Four feet, 12,000 a year, must stop a 4.7 kg benchtop centrifuge from walking on a smooth bench that is wiped with 70% ethanol; a 0.1 g mismatch in its rotor makes a force of 10 N turning at 242 Hz, which rubber motor mounts soften. Each foot fills the 14.5 mm between bench and tray floor and is screwed in by hand with its own M4 × 16 hexagon bolt, whose head is 7 mm across flats and 2.8 mm high. The bolt's thread has to end level with the top of a tapped steel plate, 27.5 mm above the bench.

A light machine cannot rely on its weight, only 4.7 × 9.81 / 4 = 11.5 N on each foot on average, so the foot is a suction cup. It is compression-moulded in NBR over the bolt's head. The hexagon makes rubber and bolt turn together when the foot is screwed in.

The cup is 35 mm across and closed at the top. Its hollow, 30 mm wide and 4.2 mm deep, covers π × 15² = 707 mm², so every 0.01 MPa of vacuum holds 7 N. The lip thins to 1.5 mm at its edge so that it can follow the bench.

The bolt's head sits with its upper face 11.5 mm above the bench, which brings the end of the 16 mm thread to 27.5 mm. Above the head, 3 mm of rubber is clamped against the tray; below it, 4.5 mm keeps the steel away from the hollow. The stem is 18.5 mm across.

The part in build123d (millimetres):

```python
"""Suction foot."""

from build123d import *

DOWN = (Align.CENTER, Align.CENTER, Align.MAX)
CUT = Mode.SUBTRACT
FLOOR_Z = 14.5
FOOT_D, FOOT_STEM, FOOT_CUP, FOOT_STUD_Z = 35, 18.5, 4.2, 11.5  # a closed cup, moulded over the head of an M4 bolt


def turned(points, radius=0, rounded=()):
    """A solid about z from its half section; the corners with the listed numbers are rounded."""
    with BuildPart() as solid:
        with BuildSketch(Plane.XZ) as half:
            Polygon(*points, align=None)
            if rounded:
                fillet([half.vertices().sort_by_distance(points[k])[0] for k in rounded], radius)
        revolve()
    return solid.part


def foot_form():
    stem, cup = FOOT_STEM / 2, FOOT_D / 2
    return turned([(0, FOOT_CUP), (cup - 2.5, 0), (cup, 0), (cup, 2.4), (stem, 7), (stem, FLOOR_Z), (0, FLOOR_Z)], 1.5, [3, 4])


def make_foot_stud():
    with BuildPart() as bolt:
        with BuildSketch():
            RegularPolygon(3.5, 6, major_radius=False)
        extrude(amount=2.8)
        Cylinder(2, 16, align=DOWN)
    return bolt.part


FLIP = Rot(180, 0, 0)
FOOT_STUD = Pos(0, 0, FOOT_STUD_Z) * FLIP

with BuildPart() as foot:
    add(foot_form())
    with Locations(FOOT_STUD):
        add(make_foot_stud(), mode=CUT)

result = foot.part
```
